Inside a servo motor the front bearing must be locked endways in its shield, by a part that nobody can reach once the shield is on.

Datum: the shield's inner face. The bearing's outer ring, 62 mm across, sits 12.7 mm deep and stands 3.3 mm out. Its end face reaches inward to 51.7 mm diameter; keep clear of everything inside that. Four M5 screws come through the shield from outside, on a 78 mm circle at 45°. The shield also has a blind hole 14.5 mm deep for a 4 mm dowel, 39 mm above the axis. The part lies loose on the bearing while the rotor is lowered into the shield, drive end down, so it must line itself up before the ring enters its seat.

The shaft pushes inward with up to 300 N. Stay within 110 mm diameter and 10 mm behind the ring. We build 3,000 a year.

The screws arrive from the far side, so this part has to be its own nut. I make it a ring of S355 plate, 8 mm thick, which gives each M5 screw 8 mm of thread. It is laser cut, then turned, tapped and zinc plated.

A recess 62.1 mm across and 3 mm deep slips over the ring and centres the plate. Since the ring stands out 3.3 mm, the plate stays 0.3 mm off the shield and all the screw force goes into the ring. The bore is 54 mm, so it presses on the outer ring only.

For lining up, a 22 mm dowel is pressed in flush with the back. It stands 14 mm out of the front, while the bearing stands out 13 mm, so it finds its hole 1 mm before the ring meets its seat. Its hole is reamed to 3.98 mm, which keeps it tight. The outside is 94 mm, leaving 5.5 mm of metal beyond the threads.

The model, in build123d:

```python
"""Bearing retainer. Origin: middle of the face toward the shield. Its recess centres it on the bearing's outer ring."""

from build123d import *

RETAINER_CIRCLE = 78
FRONT_BEARING = (30, 62, 16, 9.5)
PILOT_D, PILOT_L = FRONT_BEARING[1] + 0.1, 3        # the retainer slips over the outer ring, and bears on its face only
RETAINER_D, RETAINER_BORE, RETAINER_T = 94, 54, 8
DOWEL_D = 4
DOWEL_SEAT_D = DOWEL_D - 0.02       # reamed undersize in the retainer: the m6 dowel is tight at both limits
DOWEL_XY = (0, RETAINER_CIRCLE / 2)


def half_section(*points, rounded=()):
    """A half section in (radius, z), to be revolved about Z; rounded: (point's number, radius)."""
    with BuildSketch(Plane.XZ) as section:
        with BuildLine():
            Polyline(*points, close=True)
        make_face()
        for number, radius in rounded:
            fillet(section.vertices().sort_by_distance(points[number])[0], radius)
    return section.sketch


def corners(circle):
    return PolarLocations(circle / 2, 4, 45)


with BuildPart() as retainer:
    revolve(half_section((PILOT_D / 2 + 0.3, 0), (RETAINER_D / 2, 0), (RETAINER_D / 2, RETAINER_T), (RETAINER_BORE / 2, RETAINER_T),
                         (RETAINER_BORE / 2, PILOT_L), (PILOT_D / 2, PILOT_L), (PILOT_D / 2, 0.3)), Axis.Z)
    with corners(RETAINER_CIRCLE):
        Hole(5 / 2)
    with Locations(DOWEL_XY):
        Hole(DOWEL_SEAT_D / 2)

result = retainer.part
```
